This is the base of a small table mount whose round body turns a phone. It stands on a table or screws to a tripod. Datum: table at z = 0, vertical axis at the centre, front at -y.
- The body above is a ball of 34.5 mm radius centred at z 42.5. It has a 32 mm flat at z 12 and a central spigot, 9 mm across, reaching 1.5 mm lower.
- Three 2.2 mm screws enter the body from below, at 12.8 mm radius, the first at the front. Their heads bear at z 10.2.
- A 1/4-20 insert, 8 mm across and 6 mm long, has its lower end at z 1.5. Its 9 x 0.8 mm flange is uppermost.
- Three rubber pads, each a 100 degree arc from 29.7 to 33.3 mm radius and 3 mm thick, touch the table.
- Carries 0.7 kg, and 1 N m of tipping on a tripod.
- At most 80 mm across. The front must be marked.
- Splashes; 50,000 a year.

The foot has to join a ball, a tripod thread and three pads, and all of that can be drawn straight up and down. I mould it in ABS as an open shell, so one core forms the whole underside.

A 1.8 mm deck at z 12 carries the ball's flat. The central recess is 9.2 mm wide, so it takes the insert's flange and then centres the 9 mm spigot above it. With the flange uppermost, a tripod screw pulls it down on to solid plastic.

The skin spreads to 70 mm across, which puts the pads near the edge. Its rim stops at z 0.5, so only rubber touches the table. A collar rises to within about 0.2 mm of the ball and hides the joint.

Three long slots pierce the skin between 20.7 and 28 mm radius. The arms left between them line up with the three screws. A groove 0.3 mm deep, ending in an arrow, marks the front.

The model, in FreeCAD:

```python
"""Foot."""

import math

import FreeCAD as App
import Part
from FreeCAD import Vector

LEAST_DRAFT = 0.6  # degrees
ROOT_R = 0.6  # inside corners of the mouldings
CLEAR = 2.6
INSERT_L = 6
INSERT_FLANGE_T = 0.8
INSERT_HOLE, INSERT_RECESS = 7.92, 9.2
FOOT_R, FOOT_Z, FOOT_RIM_Z = 35, 0.5, 2.8
FOOT_SLOPE = ((33.9, 4.2), (23.6, 9.7))
COLLAR_R, COLLAR_LAND, COLLAR_Z = 19.5, 0.8, 13.3
DECK_Z, DECK_T = 12, 1.8
SLOT_R, SLOT_ARC, SLOT_CORNER = (20.7, 28), 84, 2.2
SOCKET_R, SOCKET_Z = 6.6, 1.5
PAD_R = (29.7, 33.3)
PAD_T = 3
INDEX_W, INDEX_DEPTH = 0.6, 0.3
FOOT_SCREW_R = 12.8


def outline(*steps):
    """A closed flat outline of corners (u, v) and arcs (through, end)."""
    edges, at = [], steps[0]
    for step in (*steps[1:], steps[0]):
        if isinstance(step[0], tuple):
            through, end = step
            edges.append(Part.Arc(Vector(*at), Vector(*through), Vector(*end)).toShape())
            at = end
        elif step != at:
            edges.append(Part.LineSegment(Vector(*at), Vector(*step)).toShape())
            at = step
    return Part.Wire(edges)


def rounded(before, corner, after, radius):
    """The steps of an outline around a rounded corner."""
    c = Vector(*corner)
    back = (Vector(*before) - c).normalize()
    ahead = (Vector(*after) - c).normalize()
    half = back.getAngle(ahead) / 2
    start = c + back * (radius / math.tan(half))
    through = c + (back + ahead).normalize() * (radius / math.sin(half) - radius)
    end = c + ahead * (radius / math.tan(half))
    return [(start.x, start.y), ((through.x, through.y), (end.x, end.y))]


def both_sides(half):
    """The corners of a symmetric outline, from those of its right half."""
    return [*half, *((-u, v) for u, v in reversed(half))]


def polar(radius, degrees):
    return radius * math.cos(math.radians(degrees)), radius * math.sin(math.radians(degrees))


def slope(length, degrees):
    return length * math.tan(math.radians(degrees))


def sector(inner, outer, degrees, corner, inset=0):
    """Part of a ring, centred on +x, with rounded corners and all its sides moved in by the inset."""
    a = degrees / 2
    corners = []
    for radius, turn in ((outer - corner, 0), (inner + corner, 180)):
        b = a - math.degrees(math.asin(corner / radius))
        x, y = polar(radius, b)
        points = []
        for angle in (b + turn, (b + turn + a + 90) / 2, a + 90):
            dx, dy = polar(corner - inset, angle)
            points.append((x + dx, y + dy))
        corners.append(points)
    (o1, o2, o3), (i1, i2, i3) = corners
    (p1, p2, p3), (q1, q2, q3) = [[(x, -y) for x, y in points] for points in corners]
    return outline(p3, (p2, p1), ((outer - inset, 0), o1), (o2, o3),
                   i3, (i2, i1), ((inner + inset, 0), q1), (q2, q3))


def widened(corners, distance):
    """The corners of a counterclockwise polygon with all its sides moved out."""
    points = [Vector(*corner) for corner in corners]
    moved = []
    for i, point in enumerate(points):
        d0 = (point - points[i - 1]).normalize()
        d1 = (points[(i + 1) % len(points)] - point).normalize()
        n0, n1 = Vector(d0.y, -d0.x, 0), Vector(d1.y, -d1.x, 0)
        p = point + (n0 + n1) * (distance / (1 + n0.dot(n1)))
        moved.append((p.x, p.y))
    return moved


def revolved(wire):
    """The solid of an outline (radius, z) turned about z."""
    section = Part.Face(wire.rotated(Vector(0, 0, 0), Vector(1, 0, 0), 90))
    return section.revolve(Vector(0, 0, 0), Vector(0, 0, 1), 360)


FRONT = -90  # the mount's front, at -y, as an angle about z
FOOT_SCREWS = [polar(FOOT_SCREW_R, FRONT + 120 * k) for k in range(3)]


def foot_top(sunk=0):
    """The foot's skin from the floor to the collar, or the line that lies so far under it."""
    (r0, z0), (r1, z1) = FOOT_SLOPE
    return [(FOOT_R - sunk, FOOT_Z), (FOOT_R - 0.05 - sunk, FOOT_RIM_Z - sunk / 2), ((34.65 - sunk, 3.6 - sunk / 2), (r0 - sunk / 2, z0 - sunk)),
            (r1 - sunk / 2, z1 - sunk), ((21.3 - sunk, 11.3 - sunk / 2), (COLLAR_R - 1.4 * sunk, COLLAR_Z))]


def make_foot():
    under, seat = DECK_Z - DECK_T, SOCKET_Z + INSERT_L - INSERT_FLANGE_T

    inside = [(SOCKET_R, SOCKET_Z + 0.6), (SOCKET_R + 0.15, under), (19, under), (SLOT_R[1] - 0.3, 5.3), (SLOT_R[1] + 0.1, FOOT_Z)]
    roots = []
    for before, corner, after in zip(inside, inside[1:], inside[2:]):
        roots += rounded(before, corner, after, ROOT_R)
    section = outline(*foot_top(), (COLLAR_R - COLLAR_LAND, COLLAR_Z), (16.6, DECK_Z),
                      (INSERT_RECESS / 2 + 0.4, DECK_Z), (INSERT_RECESS / 2 + 0.1, DECK_Z - 0.3), (INSERT_RECESS / 2, seat), (INSERT_HOLE / 2, seat),
                      (INSERT_HOLE / 2, SOCKET_Z), (SOCKET_R - 0.6, SOCKET_Z), inside[0], *roots, inside[-1],
                      (PAD_R[0] - 0.2, FOOT_Z), (PAD_R[0] - 0.1, PAD_T), (PAD_R[1] + 0.1, PAD_T), (PAD_R[1] + 0.2, FOOT_Z))
    foot = revolved(section)

    size = (SLOT_R[0] - 0.2, SLOT_R[1] + 0.3, SLOT_ARC + 1, SLOT_CORNER)
    slot_top = sector(*size, inset=slope(COLLAR_Z, 1.5)).translated(Vector(0, 0, COLLAR_Z))
    slot = Part.makeLoft([sector(*size), slot_top], True, True)
    for k in range(3):
        foot = foot.cut(slot.rotated(Vector(0, 0, 0), Vector(0, 0, 1), FRONT + 60 + 120 * k))

    for x, y in FOOT_SCREWS:
        foot = foot.cut(Part.makeCylinder(CLEAR / 2, DECK_T, Vector(x, y, under)))

    # index line and arrow at the front
    arrow = both_sides([(INDEX_W / 2, -FOOT_R - 1), (INDEX_W / 2, -21.5), (1.2, -18)])
    height = COLLAR_Z + 1
    arrow_top = outline(*widened(arrow, slope(height, LEAST_DRAFT))).translated(Vector(0, 0, height))
    index = Part.makeLoft([outline(*arrow), arrow_top], True, True)
    index = index.cut(revolved(outline((0, FOOT_Z), *foot_top(INDEX_DEPTH), (0, COLLAR_Z))))
    return foot.cut(index).removeSplitter()


result = make_foot()
Part.show(result)
```
